This part carries the cutter of a gear hobbing machine. We need 120 a year.

Distances run forward from the spindle's nose face. Behind it is a Morse 5 socket, 44.399 mm at the face, with an M20 drawbar from the rear. The hob has a 27 mm bore with a 7 mm key, is 80 mm long, and its middle lies at 72.5 mm. Loose spacers of 27 mm bore fill the rest: one from 15 mm to the hob, one from the hob to 265 mm. The second runs in a support bush, between 200 and 260 mm with the spindle drawn back. The spindle shifts up to 55 mm forward and the bush stays, so it then lies between 145 and 205 mm. A standard M24 nut, 21.5 mm high, clamps the whole stack. The cut puts 6 kN across the hob and 240 N m through it. Runout shows directly in the gears. Cutting oil everywhere.

Taper, hob seat and thread have to share one axis, so this is a single bar of 42CrMo4 turned between supports, with shank and hob seat ground. It is blackened against rust. Plain ends would give the supports nothing to hold, so it has a 60 degree centre 8.5 mm wide in the front end and a 60 degree countersink 25 mm wide at the mouth of the M20 thread. A grinding wheel can't reach into a sharp corner, and the metal left there would keep the first spacer off the collar, so an undercut 2 mm wide and 0.3 mm deep lies where the seat meets the collar.

Between nose and bush the span is 230 mm at most. 6 kN at 72.5 mm gives 298 N m of bending. Counting only the 22 mm core left beneath the key seat, that is 285 MPa, and 350 MPa together with the torque. Bar bought quenched and tempered carries that as a steady load; as the bending reverses every turn, the life at the key seat is to be tested.

The Morse 5 shank is tapped M20 for the drawbar. A 50 mm collar ends at 15 mm and is the stop for the stack. The seat is 26.98 mm, so hob and spacers slide on. It ends at 263 mm, 2 mm short of the last spacer's end, so the nut always clamps the stack and never the shoulder. The key seat is 63 mm long and stays inside the hob. The M24 thread ends at 300 mm.

CAD program (OpenSCAD, mm):

```openscad
// Hob arbor. Its axis is z, which points to the rear. The spindle's nose face is at z = 100, so a point at z lies 100 - z forward of it.

$fn = 96;

eps = 0.01;
SLIP = 0.02;
ARBOR_D = 27;
SHIFT = 55;
HOB_Y = SHIFT / 2;      // the hob's middle, with the spindle drawn back
NOSE_Y = 100;

// Morse 5 to DIN 228
MT5_D = 44.399;
MT5_TAPER = 0.0526;
MT5_L = 129.5;

ARBOR_Y = [-165, 85];
SHANK = [for (depth = [-6.5, MT5_L]) [(MT5_D - MT5_TAPER * depth) / 2, NOSE_Y + depth]];
HOB_KEY = [ARBOR_D, HOB_Y, 63];
KEY_SIZE = [7, 5];      // width and depth of the seat; DIN 138, for cutters

// M20 drawbar thread
DRAWBAR_D = 20;
DRAWBAR_PITCH = 2.5;
DRAWBAR_L = 38;

// 60 degree centres, to turn and grind it on
CENTRE = [8.5, 4, 7.4];      // in the front end: its width, and the diameter and depth of the hole that clears the support's point
DRAWBAR_MOUTH_D = 25;      // the countersink at the drawbar's thread

UNDERCUT = [2, 0.3];      // width and depth; room for the grinding wheel where the seat meets the collar


module key_face(width, length) {
    hull()
        for (side = [-1, 1])
            translate([0, side * (length - width) / 2])
                circle(d = width);
}

module key_seat(d, middle, length) {
    width = KEY_SIZE[0];
    depth = KEY_SIZE[1];
    translate([d / 2 - depth, 0, middle])
        rotate([90, 0, 90])
            linear_extrude(depth + 1)
                key_face(width, length);
}

// A tapped hole down from z = 0: thread to 2 pitches past the screw's tip, core 3 pitches deeper.
module tap(d, pitch, depth) {
    translate([0, 0, -depth - 2 * pitch])
        cylinder(d = d, h = depth + 2 * pitch + eps);
    translate([0, 0, -depth - 5 * pitch])
        cylinder(d = d - pitch, h = depth + 5 * pitch);
}

module arbor() {
    rotate_extrude()
        polygon([
            [0, ARBOR_Y[0] - 35 + CENTRE[2]],
            [CENTRE[1] / 2, ARBOR_Y[0] - 35 + CENTRE[2]],
            [CENTRE[1] / 2, ARBOR_Y[0] - 35 + (CENTRE[0] - CENTRE[1]) / 2 / tan(30)],
            [CENTRE[0] / 2, ARBOR_Y[0] - 35],
            [24 / 2, ARBOR_Y[0] - 35],
            [24 / 2, ARBOR_Y[0] - 3],
            [19.6 / 2, ARBOR_Y[0] - 3],
            [19.6 / 2, ARBOR_Y[0] + 2],
            [(ARBOR_D - SLIP) / 2, ARBOR_Y[0] + 2],
            [(ARBOR_D - SLIP) / 2, ARBOR_Y[1] - UNDERCUT[0]],
            [(ARBOR_D - SLIP) / 2 - UNDERCUT[1], ARBOR_Y[1] - UNDERCUT[0]],
            [(ARBOR_D - SLIP) / 2 - UNDERCUT[1], ARBOR_Y[1]],
            [50 / 2, ARBOR_Y[1]],
            [50 / 2, SHANK[0][1]],
            SHANK[0],      // Morse 5 shank
            SHANK[1],
            [DRAWBAR_MOUTH_D / 2, NOSE_Y + MT5_L],
            [0, NOSE_Y + MT5_L - DRAWBAR_MOUTH_D / 2 / tan(30)]
        ]);
}

difference() {
    arbor();
    key_seat(HOB_KEY[0], HOB_KEY[1], HOB_KEY[2]);
    translate([0, 0, NOSE_Y + MT5_L])
        tap(DRAWBAR_D, DRAWBAR_PITCH, DRAWBAR_L);
}
```
